- This piece turns the stroke of an air piston into the opening and closing of two gripper fingers. Stations in mm from the gripper's rear face, fingers closed; it then moves 10.8 forward.
- Piston: 16 mm seat, floor at 12.7; an M8 countersunk bolt reaches 14.6 past that floor.
- Rod guide: 16 mm bush from 33 to 41, lip seal just behind it.
- Housing: pocket 50 x 10, floor at 41; the way in from the front is 18.6 across at the centre. Cover underside at 60.5.
- Fingers, hardened steel: T grooves 8.4 wide and 3 deep behind lips 3 thick and a 4.4 throat. They lean 37° toward the axis going forward; their floors are 20.5 from the axis at station 44.
- Loads at 0.6 MPa: push 1,870 N, pull 1,750 N; sideways up to 2,480 N if one finger grips alone.
- Greased, dry indoor air; 1,200 a year.

Rod and wedge are one piece, so no joint sits between bush and ribs. I turn it from 42CrMo4 bar, mill the wings and T ribs, harden it, and grind rod and ribs. Hard chrome keeps the rod from rusting and the ribs from scuffing on the fingers' steel.

The ribs are 8.0 wide and 2.9 thick on 4.0 necks, which leaves 0.1 mm of play in the groove and a hook of 1.8 mm on each side. The wings are 8 high and start 0.4 above the pocket's floor; fully forward, their tops stay 0.3 below the cover.

The worst bending is at the root of a wing, when a lone finger takes the whole push 11.5 mm further out: 1,870 × 11.5 = 21.5 N m. On a section 8 x 8 mm that is about 250 MPa. The side force adds 2,480 / 64 = 39 MPa, and the hardened steel carries the sum.

The thread starts behind a relief 8.5 across and 3.5 deep. It clears the bolt's run-out, lets the bolt stretch, and leaves 11 mm engaged.

The model, in FreeCAD:

```python
"""Cam: z runs forward from the end of its rod, which lies at station 12.7 with the fingers closed."""

import math
import FreeCAD as App
import Part
from FreeCAD import Vector

FINGER_STROKE = 8
WEDGE_ANGLE = 37  # from the axis
SLOPE = math.tan(math.radians(WEDGE_ANGLE))
SLANT = math.cos(math.radians(WEDGE_ANGLE))
WEDGE_PLAY = 0.1  # square to the slope; the air always holds one flank in contact
TRAVEL = (FINGER_STROKE + WEDGE_PLAY / SLANT) / SLOPE  # the piston also takes up that play
FIT = 0.04  # running play of the guides and the rod, after grinding and coating
LEAD = 0.5  # lead-in chamfers
SEAL_LEAD = 1.2  # length of the lead-in that a seal passes, LEAD deep
TEE_Z = 44
CAM_POCKET_Z = 41
RING_Z = 2.5  # station of the retaining ring behind the cylinder's rear cap
ROD_D = 16
BOSS_Z = 28
RING_T = 2.5
CAP_Z = RING_Z + RING_T
CAP_T = 5.5
PISTON_Z = CAP_Z + CAP_T
BOSS_ROOM_AT = BOSS_Z - PISTON_Z - TRAVEL  # floor of the piston's front recess, which stops against the rod guide's rear end at BOSS_Z
SEAT_DEPTH = 4.5
SEAT_AT = BOSS_ROOM_AT - SEAT_DEPTH
BOLT_THREAD = 8  # ISO 10642 M8 x 20, A2-70, tightened to 15 N m, with thread locker
CLOSED_GAP = 30
SOLE_Z = TEE_Z + FIT / 2
RAMP_X = -2  # where the sloping end meets the sole
LIP_T = 3  # T groove of the wedge, square to the slope
HOOK_T = 3
HOOK_W = 8.4
THROAT_W = 4.4
CAM_Z = PISTON_Z + SEAT_AT
WING_GAP = 0.4  # to the pocket's floor and to the finger's sloping end
SIDE_PLAY = 0.4
WING_FROM = CAM_POCKET_Z + WING_GAP - CAM_Z
WING_H = 8
CAM_H = WING_FROM + WING_H
CAM_SPAN = 43
HUB_D = 15
HUB_FILLET = 3.2
RELIEF_W = 1.3
RIB_W = HOOK_W - SIDE_PLAY
RIB_T = HOOK_T - WEDGE_PLAY
NECK_W = THROAT_W - SIDE_PLAY
NECK_L = LIP_T + WING_GAP
RIB_X = CLOSED_GAP / 2 + RAMP_X + (LIP_T + HOOK_T - WEDGE_PLAY / 2) / SLANT + (SOLE_Z - CAM_Z - CAM_H) * SLOPE  # the rib's outer face at the cam's top
BOLT_CORE = 6.8
BOLT_RELIEF_D = 8.5  # clears the run-out of the thread under the bolt's head, and gives the bolt length to stretch
BOLT_RELIEF_L = 3.5
BOLT_THREAD_L = 17
BOLT_DRILL_L = 21
DRILL_POINT = 140

ORIGIN = Vector(0, 0, 0)
AXIS = Vector(0, 0, 1)


def turned(points):
    """A solid of revolution about z from its (radius, z) profile."""
    points = [Vector(x, 0, z) for x, z in points]
    return Part.Face(Part.makePolygon(points + points[:1])).revolve(ORIGIN, AXIS, 360)


def slope_slab(depth_from, depth_to, y, width):
    """A slab parallel to the wedge's face, between two depths square to it, from y over width."""
    def point(depth, z):
        return Vector(RIB_X - depth / SLANT + (CAM_H - z) * SLOPE, y, z)

    low, high = WING_FROM - 1, CAM_H + 1
    points = [point(depth_from, low), point(depth_from, high), point(depth_to, high), point(depth_to, low)]
    return Part.Face(Part.makePolygon(points + points[:1])).extrude(Vector(0, width, 0))


def blind_hole(d, length, core, drill_l, point=DRILL_POINT):
    """A drilled hole from z = 0 downward, tapped or reamed to d over length."""
    tip = core / 2 / math.tan(math.radians(point / 2))
    return turned([(0, 0), (0, -drill_l - tip), (core / 2, -drill_l), (core / 2, -length), (d / 2, -length), (d / 2, 0)])


# Wedge and piston rod in one piece, hard-chromed against rust and against scuffing on the fingers' steel
rod, relief, hub = (ROD_D - FIT) / 2, BOLT_RELIEF_D / 2, HUB_D / 2
tip = relief / math.tan(math.radians(DRILL_POINT / 2))
bolt_hole = blind_hole(BOLT_THREAD, BOLT_THREAD_L, BOLT_CORE, BOLT_DRILL_L)

# Rod and hub, with a relief for the bolt in the rod's end and a grinding relief under the wings
cam = turned([(0, BOLT_RELIEF_L + tip), (relief, BOLT_RELIEF_L), (relief, LEAD), (relief + LEAD, 0),
              (rod - LEAD, 0), (rod, SEAL_LEAD), (rod, WING_FROM - RELIEF_W), (hub, WING_FROM - RELIEF_W),
              (hub, CAM_H), (0, CAM_H)])

# Wing, with fillets where it meets the hub
fillet_y = RIB_W / 2 + HUB_FILLET
fillet_x = math.sqrt((hub + HUB_FILLET) ** 2 - fillet_y ** 2)
fillet_end = math.atan2(fillet_y, fillet_x)  # angle of the tangent point on the hub
fillet_mid = (fillet_end + math.pi + 1.5 * math.pi) / 2


def plan_points(side):
    """The fillet's end on the hub, its middle, its end on the wing, and the wing's corner."""
    return [Vector(hub * math.cos(fillet_end), side * hub * math.sin(fillet_end), WING_FROM),
            Vector(fillet_x + HUB_FILLET * math.cos(fillet_mid),
                   side * (fillet_y + HUB_FILLET * math.sin(fillet_mid)), WING_FROM),
            Vector(fillet_x, side * RIB_W / 2, WING_FROM),
            Vector(CAM_SPAN / 2, side * RIB_W / 2, WING_FROM)]


a, b = plan_points(1), plan_points(-1)
plan = Part.Wire([
    Part.Arc(a[0], a[1], a[2]).toShape(),
    Part.LineSegment(a[2], a[3]).toShape(),
    Part.LineSegment(a[3], b[3]).toShape(),
    Part.LineSegment(b[3], b[2]).toShape(),
    Part.Arc(b[2], b[1], b[0]).toShape(),
    Part.Arc(b[0], Vector(hub, 0, WING_FROM), a[0]).toShape(),
])
wing = Part.Face(plan).extrude(Vector(0, 0, WING_H))

# A sloping T rib at the end of each wing
wing = wing.cut(slope_slab(-10, 0, -RIB_W, 2 * RIB_W))
wing = wing.cut(slope_slab(RIB_T, RIB_T + NECK_L, NECK_W / 2, RIB_W))
wing = wing.cut(slope_slab(RIB_T, RIB_T + NECK_L, -NECK_W / 2 - RIB_W, RIB_W))

# Lead-ins round the foot of each rib, and the thread for the piston bolt
feet = [e for e in wing.Edges
        if abs(e.CenterOfMass.z - WING_FROM) < 0.01 and e.CenterOfMass.x > CAM_SPAN / 2 - RIB_T / 2]
wing = wing.makeChamfer(LEAD, feet)
cam = cam.multiFuse([wing, wing.rotated(ORIGIN, AXIS, 180)])
cam = cam.cut(bolt_hole.rotated(ORIGIN, Vector(1, 0, 0), 180))

result = cam.removeSplitter()
Part.show(result)
```
